Each outer edge of a shed window needs a piece that joins the clear pane to the ribbed wall panel beside it. From the window's centre, the panel's last trough, in 0.4 mm sheet, is open from x = 308.5 to 336.5, with a lip turned outwards at its near edge and 4.5 mm holes at x = 322.5, y = ±115 and ±345. The pane's back lies 15.8 mm in front of the trough's back, with 5 mm holes for M4 bolts at x = 298, y = ±95 and ±280. Below y = -330 shorter wall panels lap into the same trough, and an eave beam lies above y = 359. The view ends at about x = 289. Gusts of 0.3 kN/m² bring some 30 N from the pane, inwards or outwards. Both sides of 10,000 windows a year make 20,000.

The two surfaces to be joined lie 15.8 mm apart in depth, so the strip is a Z: a 19 mm front leg under the pane, a step at x = 305 that passes 3.1 mm clear of the trough's lip, and a 30 mm back leg behind the trough. A 12 mm return into the shed stiffens the free edge.

It is roll-formed from 0.8 mm pre-painted galvanised steel, 712 mm long. Eight 4.5 mm holes take the bolts, four to the pane and four to the wall.

The lower wall panels need the space in front of the trough, so the front leg and step are notched away below y = -327. The same notch is cut at the top. That makes the strip symmetrical about mid-height, and one part turned upside down serves the other side.

The front leg starts at x = 286 and so takes 3 mm of the view, in return for 9.75 mm of metal beside the pane's bolt holes.

The part in CadQuery (millimetres):

```python
"""Window side strip.

x runs sideways and z up from the window's centre; z is the height that the text above calls y.
Here y runs into the shed from the back of the trough.
"""

import cadquery as cq

FRAME = 0.8
BOLT_HOLE = 4.5
PITCH, WALL_RIB = 107.5, 15
PANE_BACK = WALL_RIB + FRAME
STRIP_X = 286
STRIP_STEP = 305
STRIP_REACH = 335
STRIP_END = 356
WINDOW_SILL = -330
PANE_OUTER = 298
PANE_ROWS = (-280, -95, 95, 280)
PANE_END = 345
EDGE_ROWS = (-PANE_END, -PANE_END / 3, PANE_END / 3, PANE_END)

INSIDE = FRAME  # bend radii
OUTSIDE = INSIDE + FRAME

# The bent strip, seen from its end
part = (
    cq.Workplane("XY", origin=(0, 0, -STRIP_END))
    .moveTo(STRIP_X, -PANE_BACK)
    .lineTo(STRIP_STEP - OUTSIDE, -PANE_BACK)
    .tangentArcPoint((OUTSIDE, OUTSIDE))
    .lineTo(STRIP_STEP, -INSIDE)
    .tangentArcPoint((INSIDE, INSIDE))
    .lineTo(STRIP_REACH - OUTSIDE, 0)
    .tangentArcPoint((OUTSIDE, OUTSIDE))
    .lineTo(STRIP_REACH, 12)
    .lineTo(STRIP_REACH - FRAME, 12)
    .lineTo(STRIP_REACH - FRAME, FRAME + INSIDE)
    .tangentArcPoint((-INSIDE, -INSIDE))
    .lineTo(STRIP_STEP - FRAME + OUTSIDE, FRAME)
    .tangentArcPoint((-OUTSIDE, -OUTSIDE))
    .lineTo(STRIP_STEP - FRAME, -PANE_BACK + FRAME + INSIDE)
    .tangentArcPoint((-INSIDE, -INSIDE))
    .lineTo(STRIP_X, -PANE_BACK + FRAME)
    .close()
    .extrude(2 * STRIP_END)
)

# Notches above and below the window
notch_start, notch_end = -(WINDOW_SILL + 3), 400
for s in (-1, 1):
    notch = cq.Workplane("XY", origin=(0, 0, s * (notch_start + notch_end) / 2)).box(
        STRIP_STEP + 3, 100, notch_end - notch_start, centered=(False, True, True)
    )
    part = part.cut(notch)

# Bolt holes to the pane and to the wall's troughs
bolts = (
    cq.Workplane("XZ")
    .pushPoints([(PANE_OUTER, z) for z in PANE_ROWS] + [(3 * PITCH, z) for z in EDGE_ROWS])
    .circle(BOLT_HOLE / 2)
    .extrude(50, both=True)
)

result = part.cut(bolts)
```
